Two equal wheels, one on each end of a short axle, carry a rubber belt round the tip of a climbing arm. You design the wheel.

All widths are from the belt's mid-plane. The belt is 26 mm wide and its inner face runs at 37 mm radius. Its teeth are 4 mm high; a rib 6 mm wide and 8 mm high runs down the middle. The axle is 12 mm in diameter, turns with the wheels, ends 11.6 mm out and has an M6 thread in each end. Between the wheels stands a fixed carrier: a 36 mm round hub reaching 9 mm out, and a flat bar reaching 4 mm out that passes under the belt. A shim 18 mm across lies on the inner ring of the hub's bearing, which turns with the axle, up to 10 mm out.

Nothing may reach beyond 20 mm. A kerb can put 800 N on one wheel. Wet and gritty; about 330 rpm. Yearly need: 240.

The belt's teeth roll on the rim, so its diameter is 2 × (37 − 4) = 66 mm. The rim starts 5 mm from the mid-plane, 1 mm clear of the carrier's bar. The pair therefore leaves a 10 mm gap in which the 6 mm rib runs, and neither wheel needs a groove.

The rim ends at 17 mm, past the belt's edge and inside the 20 mm limit. Its inner side is hollowed to 50 mm diameter, which lets the wheel close over the 36 mm hub. The web begins at 10.2 mm, 0.2 clear of the shim.

A socket 12.04 mm across and 1.4 mm deep centres the wheel on the axle's end, so the screw only clamps. That screw is a countersunk M6, with its head sunk into the outer face where a kerb could otherwise catch it.

The web is 5.8 mm thick. All of it is plain turning in 6061 aluminium, with the countersink cut in the lathe too, as it lies on the axis, and the whole anodised black.

CAD program (CadQuery, mm):

```python
"""Tip wheel."""

import cadquery as cq

SLIP = 0.04
CLEARANCE = {2: 2.4, 2.5: 2.9, 3: 3.4, 4: 4.5, 5: 5.5, 6: 6.6, 8: 9}
TIP_R = 37
TOOTH = 4
SLIDE_WIDTH = 36
SLIDE_TOP = 4
TIP_AXLE = 23.2
TIP_FACE = 16


def tip_wheel_blank():
    outside, seat = TIP_R - TOOTH, TIP_AXLE / 2
    bore, recess = (12 + SLIP) / 2, (SLIDE_WIDTH + 14) / 2
    bottom, top = SLIDE_TOP + 1, TIP_FACE + 1
    return cq.Workplane("XZ").polyline([
        (0, seat), (bore, seat), (bore, seat - 1.4), (recess, seat - 1.4), (recess, bottom),
        (outside - 0.5, bottom), (outside, bottom + 0.5),
        (outside, top - 1), (outside - 1, top),
        (outside - 6, top), (outside - 7, TIP_FACE), (0, TIP_FACE),
    ]).close()


def make_tip_wheel():
    return (
        tip_wheel_blank()
        .revolve(360, (0, 0, 0), (0, 1, 0))
        .copyWorkplane(cq.Workplane("XY", origin=(0, 0, TIP_FACE)))
        .cskHole(CLEARANCE[6], 2.24 * 6, 90)  # ISO 10642
    )


result = make_tip_wheel()
```
